Behind a servo motor an optical encoder and its circuit board need a lid that keeps out dust, light and fingers, yet comes off for service. It seats on a flat rim of 86 mm diameter and slides over a shoulder of 81.9 mm that is 10 mm long; two M3 threads enter this shoulder radially, opposite each other, 5 mm from the rim. Board, plug and cable reach 28 mm from the rim and 39 mm from the axis. The lid carries no load beyond handling in clean-room air. Plan for 80 a year.

A closed cup is all that's needed. Drawing it from sheet would take a die, which 80 a year don't justify, so it is turned from a slug of 6061, closed end first, and then painted on the outside only. The bore is masked, since it has just 0.05 mm a side on its shoulder, and a coat of paint would fill that.

The bore is 82 mm, a close slide on the 81.9 mm shoulder, and it clears the contents by 2 mm at the side. With a wall of 2 mm the outside comes to 86 mm, flush with the rim. The cup is 34 mm long with a 2 mm end, so it is 32 mm deep inside and stays 4 mm off the cable.

Two 3.4 mm holes, 5 mm from the open edge, take the radial screws. They leave the end face plain. A 1 mm chamfer breaks the outer edge of the closed end.

The part in OpenSCAD (millimetres):

```openscad
// Encoder cover.

$fn = 96;

X_REAR = 269;
X_END = 305;
CLEARANCE_3 = 3.4;
COVER_D = 86;
COVER_WALL = 2;
REAR_RIM = 2;
X_COVER_SCREWS = 276;
COVER_SCREWS = [40, 220];

COVER_BORE = COVER_D - 2 * COVER_WALL;
X_COVER = X_REAR + REAR_RIM;
COVER_LONG = X_END - X_COVER;
RIM_CHAMFER = 0.3;
END_CHAMFER = 1;
eps = 0.1;

// Half section as (radius, z) points.
module half_section() {
    outside = COVER_D / 2;
    inside = COVER_BORE / 2;
    polygon([
        [outside - RIM_CHAMFER, 0],
        [outside, RIM_CHAMFER],
        [outside, COVER_LONG - END_CHAMFER],
        [outside - END_CHAMFER, COVER_LONG],
        [0, COVER_LONG],
        [0, COVER_LONG - COVER_WALL],
        [inside, COVER_LONG - COVER_WALL],
        [inside, RIM_CHAMFER],
        [inside + RIM_CHAMFER, 0]
    ]);
}

module cover_holes() {
    depth = COVER_WALL + 0.5;
    for (a = COVER_SCREWS)
        rotate([0, 0, a])
            translate([COVER_D / 2 - depth, 0, X_COVER_SCREWS - X_COVER])
                rotate([0, 90, 0])
                    cylinder(d = CLEARANCE_3, h = depth + eps);
}

module cover() {
    difference() {
        rotate_extrude($fn = 288) half_section();
        cover_holes();
    }
}

cover();
```
